Eight of these hold the sheet-steel skirt of an indoor robot to its chassis plate, 1,200 a year in all. Take the skirt's inner face and the plate's underside as datums: the plate's edge lies 13 mm inward, and an M5 thread opens downward 26 mm inward. An M4 screw comes from outside through 2.7 mm of sheet, 12 mm below the plate. The rolled skirt may sit up to 1.5 mm off its place in any level direction. A push on the bumper brings 160 N inward at the M4 screw.

An angle does the job: its foot lies under the plate and its leg stands behind the skirt. It is laser-cut from 3.42 mm steel, bent, and zinc-plated with the thread masked.

The foot's hole is 9 mm for an M5 screw, so the bracket floats by 2 mm each way until the skirt is on, and is then locked. A 15 mm washer spans the hole. Its far edge is 33.5 mm in, or 35.5 mm with the float, which sets the foot's length of 36 mm.

The leg is 22 mm long and is tapped M4; 3.42 mm gives nearly five turns, so no nut is needed. At the foot's hole, the weakest section, 160 N at a lever of about 10 mm gives some 56 MPa in the 15 mm of width that is left.

The part in build123d (millimetres):

```python
"""Skirt bracket."""

from build123d import *

UP = (0, 0, 1)
LEFT = (1, 0, 0)
FRONT = (0, -1, 0)
REAR = (0, 1, 0)
SIDES = (1, -1)
UNDER = (Align.CENTER, Align.CENTER, Align.MAX)
T12 = 1.21
T15 = 1.52
T34 = 3.42
BASE_W = 500
BASE_L = 510
SKIRT_X, SKIRT_Y = BASE_W / 2 - T12, BASE_L / 2 - T12  # inner faces
SKIRT_SCREW_Z, SKIRT_SCREW_X, SKIRT_SCREW_Y = 106, 112, 24
LOWER_Z = 118
BRACKET, BRACKET_HOLE, BRACKET_HOLE_AT = (24, 36, 22), 9, 26  # width, foot, leg; the skirt's brackets float by 2 each way until they are locked
WASHER_T = 2


def on(frame, spots, z=0, over=False):
    return [frame * Pos(x, y, z) * Rot(180 * over, 0, 0) for x, y in spots]


def sunk(places, depth, over=False):
    return [p * Pos(0, 0, -depth) * Rot(180 * over, 0, 0) for p in places]


def ahead(x, y, z):
    return Location(Plane((x, y, z), LEFT, FRONT))


BRACKETS = [Rot(0, 0, end + turn) * Pos(s * x, -y, LOWER_Z) for end in (0, 180) for turn, x, y in ((0, SKIRT_SCREW_X, SKIRT_Y), (90, SKIRT_SCREW_Y, SKIRT_X)) for s in SIDES]
BRACKET_SCREWS = [p for b in BRACKETS for p in on(b, [(0, BRACKET_HOLE_AT)], -T34 - WASHER_T, True)]
SKIRT_SCREWS = [b * ahead(0, -T12 - T15, SKIRT_SCREW_Z - LOWER_Z) for b in BRACKETS]


def drill(places, d, depth, frame=Pos(), sink=0):
    """Holes under these places, in a piece that stands at frame; sink is the diameter of a 90 degree countersink."""
    places = [frame.inverse() * p for p in places]
    with Locations(*sunk(places, -0.5)):
        Cylinder(d / 2, depth + 0.5, align=UNDER, mode=Mode.SUBTRACT)
    if sink:
        with Locations(*places):
            Cone(0, sink / 2, sink / 2, align=UNDER, mode=Mode.SUBTRACT)


def bent(points, t, r):
    """The section of a bent sheet: the points run along one face with the metal on their left; r is the inside radius."""
    near = [Vector(p) for p in points]
    ways = [(b - a).normalized() for a, b in zip(near, near[1:])]
    lefts = [Vector(-w.Y, w.X) for w in ways]
    far = [p + (m + n) * (t / (1 + m.dot(n))) for p, m, n in zip(near, [lefts[0], *lefts], [*lefts, lefts[-1]])]
    with BuildSketch() as section:
        Polygon(*near, *far[::-1], align=None)
        for k in range(1, len(near) - 1):
            inward = ways[k - 1].cross(ways[k]).Z > 0
            fillet(section.vertices().sort_by_distance(near[k])[0], r + t * inward)
            fillet(section.vertices().sort_by_distance(far[k])[0], r + t * (not inward))
    return section.sketch


def fold(origin, u, points, t, r, width, v=UP):
    """A bent strip whose section lies along u and v, as wide to either side of origin."""
    extrude(Plane(origin, u, Vector(u).cross(Vector(v))) * bent(points, t, r), amount=width / 2, both=True)


def hanging_angle(width, foot, leg):
    """Its foot lies under the lower plate, and its leg hangs down."""
    fold((0, 0, 0), REAR, [(foot, 0), (0, 0), (0, -leg)], T34, 3.5, width)


with BuildPart() as bracket:
    hanging_angle(*BRACKET)
    drill(BRACKET_SCREWS[:1], BRACKET_HOLE, WASHER_T + T34, BRACKETS[0])
    drill(SKIRT_SCREWS[:1], 4, 8, BRACKETS[0])

result = bracket.part
```
